This is the middle body of a servo motor. It holds the wound steel stator and joins the two end housings. Positions are from its front joint face.
- Stator stack: 78.1 mm across, 105 mm long, starting 2.5 mm behind the datum. It may be glued in. A 3 × 3 × 100 mm key at the bottom sits 1.55 mm deep in it.
- Winding insulation, 74.6 mm across, stands 10 mm beyond each end of the stack.
- End housings: each has a recess 81 mm across and 2 mm deep, and four M4 screws at ±22.5 mm across and ±39.5 mm up from the axis. The joint faces are 141 mm apart, within 0.05 mm.
- Load: 12 N m of peak torque at up to 110 °C, while passing on about 54 W of heat.
- Room: a 100 mm square.
- 3,000 a year.

The outline is the same from end to end, so the frame is an extrusion in 6063-T6, sawn, bored and then turned at both ends. An 87 mm cylinder leaves a 4.5 mm wall round the stack. The screws lie 45.5 mm from the axis, outside that cylinder, so flat ribs 53 mm wide above and below give them metal.

The bore is 78 mm, a shrink fit of 0.1 mm. At 110 °C aluminium outgrows steel by 11 × 10⁻⁶ × 78 × 90 = 0.077 mm, which leaves too little grip to trust alone. A keyway 3.04 mm wide and 1.6 mm deep backs up the glue.

At the front the bore narrows to 76 mm. That shoulder stops the stack at 2.5 mm and still clears the insulation. Spigots 1.8 mm long centre both housings without bottoming in their recesses. The rear one is 80.94 mm across. At that size the front one would lose its play once the stack is in. The steel is the stiffer ring, so the frame takes up some 0.07 mm of the 0.1 mm fit, and the front spigot, only 2.5 mm from the stack, swells by about 0.06 mm. So it is turned to 80.88 mm before the stack goes in, and grows to about 80.94 mm. The M4 threads are 12 mm deep.

The model, in CadQuery:

```python
"""Stator frame."""

import math
import cadquery as cq

LEAD_IN = 0.5  # chamfer at the rear mouth of the bore, where the stack goes in
PITCH = {3: 0.5, 4: 0.7, 5: 0.8}
BODY_D = 87
RIB_W, RIB_R, RIB_BLEND = 53, 4, 1.5
TIE_X, TIE_Y = RIB_W / 2 - RIB_R, BODY_D / 2 - RIB_R
TIE_POINTS = [(TIE_X, TIE_Y), (-TIE_X, TIE_Y), (-TIE_X, -TIE_Y), (TIE_X, -TIE_Y)]
TIE_THREAD, TIE_DRILLED = 12, 15
SPIGOT_D = 81
SPIGOT_L = 1.8
SPIGOT_PLAY = 0.06
SPIGOT_SWELL = 0.06  # on the front spigot's diameter, once the stack is shrunk in; it is turned that much smaller
FRONT_L = 26.5
FRAME_L = 141
STATOR_D = 78
STATOR_KEY, STATOR_KEY_TURN, KEY_PLAY = (3, 100, 1.5, 1.6), 270, 0.04  # side, length, depth inside and outside the 78 mm bore; it also sets which way round the winding sits
FRAME_SHOULDER_D = 76
STACK_Z = 29


def lean(height, angle):
    return height * math.tan(math.radians(angle))


def turned(*corners):
    """Solid through (radius, z) corners, revolved about z."""
    return cq.Workplane("XZ").polyline(corners).close().revolve(360, (0, 0), (0, 1))


def tapped_hole(size, thread, drilled):
    """Blind, from z = 0 downward, with the drill's point."""
    core = (size - PITCH[size]) / 2
    return turned((0, 0), (size / 2, 0), (size / 2, -thread), (core, -thread), (core, -drilled), (0, -drilled - lean(core, 31)))


def body(length):
    radius, side = BODY_D / 2, RIB_W / 2
    rib = cq.Workplane("XY").rect(2 * side, 2 * radius).extrude(length).edges("|Z").fillet(RIB_R)
    return (
        cq.Workplane("XY")
        .circle(radius)
        .extrude(length)
        .intersect(cq.Workplane("XY").rect(2 * BODY_D, 2 * TIE_Y).extrude(length))
        .union(rib)
        .edges("|Z")
        .filter(lambda e: abs(math.hypot(e.Center().x, e.Center().y) - radius) < 0.01 and abs(abs(e.Center().x) - side) < 0.01)
        .fillet(RIB_BLEND)
    )


spigot, end, seat = (SPIGOT_D - SPIGOT_PLAY) / 2, FRAME_L + SPIGOT_L, STACK_Z - FRONT_L
frame = body(FRAME_L)
for radius, z in ((spigot - SPIGOT_SWELL / 2, 0), (spigot, FRAME_L)):  # front and rear spigot, each half inside the body
    frame = frame.union(cq.Workplane("XY", origin=(0, 0, z)).circle(radius).extrude(SPIGOT_L, both=True))
frame = frame.faces("<Z or >Z").edges().chamfer(0.3)
frame = frame.cut(
    turned((0, -SPIGOT_L), (FRAME_SHOULDER_D / 2, -SPIGOT_L), (FRAME_SHOULDER_D / 2, seat), (STATOR_D / 2, seat), (STATOR_D / 2, end - LEAD_IN),
           (STATOR_D / 2 + LEAD_IN, end), (0, end))
)

tie_hole = tapped_hole(4, TIE_THREAD, TIE_DRILLED)
for x, y in TIE_POINTS:
    frame = frame.cut(tie_hole.mirror("XY").translate((x, y, 0)))
    frame = frame.cut(tie_hole.translate((x, y, FRAME_L)))

keyway = (  # keyway for the stator
    cq.Workplane("XY")
    .box(STATOR_D / 2 + STATOR_KEY[3], STATOR_KEY[0] + KEY_PLAY, end + SPIGOT_L, centered=(False, True, False))
    .rotate((0, 0, 0), (0, 0, 1), STATOR_KEY_TURN)
    .translate((0, 0, -SPIGOT_L))
)
frame = frame.cut(keyway)

result = frame
```
